A tongue 11 mm wide and 7 mm high swings sideways on an aiming mount. This part holds the yaw screw on one side of it and the return plunger on the other. Zero is on the base's top face, at the tongue's centre line and the yaw screw's axis; x runs rearward.

The tongue's underside is at 3.5 mm. It moves up to 2 mm sideways and 1.8 mm up, and carries a pad 1.2 mm proud on the -y side. Screw and plunger lie 7 mm up. The screw's bush (5.95 mm, collar 8 mm) seats at y = -21; an M3 brake screw reaches it from above, 3.5 mm in. The plunger, 6.4 mm across, is at x = -1.5; its M8 x 0.75 plug has 4.5 mm of thread and shoulders at y = +21. Side forces reach 24 N. Two M3 screws come up through the base at x = -7, y = ±12.5, reaching 4.5 mm in. Room: x from -13 to 5, 25 mm high. Make 200 a year.

Screw and plunger push against each other through the tongue, so one bridge over it closes the force in a single piece and leaves little for the two M3 screws. Two separate posts would each pass up to 24 N into the base.

The bridge is 42 mm wide, 14 mm long and 22 mm high. Its window runs from y = -9 to 7.9 and is 12.7 mm high, which leaves 0.3 to 0.4 mm over the tongue's highest and farthest positions. The plunger runs in a 6.5 mm bore that opens into the plug's thread. The upper rear corners are rounded to R3, but below 11 mm they stay square: the bush's 8 mm collar reaches the rear edge and needs the full face.

I mill it from 6061 bar from four sides and anodise it. The bush and plug seats are cut from the two ends, and the brake screw's hole comes straight down from the top.

The part in build123d (millimetres):

```python
"""Adjuster block. Height and y count from the brief's zero, but the yaw screw's axis is at x = 63.5."""

from build123d import *

COARSE = {2: 0.4, 3: 0.5, 4: 0.7, 5: 0.8}  # ISO metric pitches
EDGE = 1  # chamfer round the top of the block
BREAK = 0.3
BASE_T = 10
BEARING_W = 11
LIP_T = 1.5
SPACER_T = 1
PLATE_Z = LIP_T + BEARING_W + SPACER_T
PLATE_T = 7
YAW_X = 63.5
YAW_Z = PLATE_Z + PLATE_T / 2
BLOCK_FRONT, BLOCK_REAR, BLOCK_W, BLOCK_H = 53.5, 67.5, 42, 22
BLOCK_FRONT_R, BLOCK_REAR_R, BLOCK_STEP = 5.5, 3, 11
WINDOW_NEAR, WINDOW_FAR, WINDOW_H = -9, 7.9, 12.7
BLOCK_SCREWS = [(56.5, -12.5), (56.5, 12.5)]
M3_DEPTH = 6
PLUNGER_BORE = 6.5
PLUNGER_X = 62
PLUG_THREAD = 8
PLUG_PITCH = 0.75
PLUG_TAP_DEPTH, PLUG_DRILL_DEPTH = 6.8, 8
BUSH_D = 6
DRAG_Y = -(BLOCK_W - PLATE_T) / 2
DOWN = (Align.CENTER, Align.CENTER, Align.MAX)
PLUG_PORT = Plane((PLUNGER_X, BLOCK_W / 2, YAW_Z - BASE_T), z_dir=(0, 1, 0))


def bore(d, depth):
    """A flat-bottomed hole down from the current places."""
    Cylinder(d / 2, depth, align=DOWN, mode=Mode.SUBTRACT)


def tapped(d, depth):
    """A blind coarse thread, with the tap drill three pitches deeper."""
    bore(d, depth)
    bore(d - COARSE[d], depth + 3 * COARSE[d])


def block_outline(rear_radius=0):
    with BuildSketch() as outline:
        with Locations((BLOCK_FRONT, 0)):
            Rectangle(BLOCK_REAR - BLOCK_FRONT, BLOCK_W, align=(Align.MIN, Align.CENTER))
        fillet(outline.vertices().group_by(Axis.X)[0], BLOCK_FRONT_R)
        if rear_radius:
            fillet(outline.vertices().group_by(Axis.X)[-1], rear_radius)
    return outline.sketch


axis_h = YAW_Z - BASE_T
with BuildPart() as block:
    extrude(block_outline(BLOCK_REAR_R), BLOCK_H)
    chamfer(block.edges().group_by(Axis.Z)[-1], EDGE)
    extrude(block_outline(), BLOCK_STEP)  # square corners seat the bush's collar
    with BuildSketch(Plane.YZ), Locations((WINDOW_NEAR, 0)):
        Rectangle(WINDOW_FAR - WINDOW_NEAR, WINDOW_H, align=Align.MIN)
    extrude(amount=BLOCK_REAR, mode=Mode.SUBTRACT)
    with Locations(Plane.XZ.offset(BLOCK_W / 2)), Locations((YAW_X, axis_h)):
        bore(BUSH_D, BLOCK_W / 2)
    with Locations(PLUG_PORT):
        bore(PLUNGER_BORE, BLOCK_W / 2)
        bore(PLUG_THREAD, PLUG_TAP_DEPTH)
        bore(PLUG_THREAD - PLUG_PITCH, PLUG_DRILL_DEPTH)
    with Locations((YAW_X, DRAG_Y, BLOCK_H)):
        CounterSinkHole(3 / 2, 3 / 2 + BREAK, BLOCK_H - axis_h, 90)  # M3, for the drag screw
    with Locations(*BLOCK_SCREWS), Locations(Rot(180, 0, 0)):
        tapped(3, M3_DEPTH)

result = block.part
```
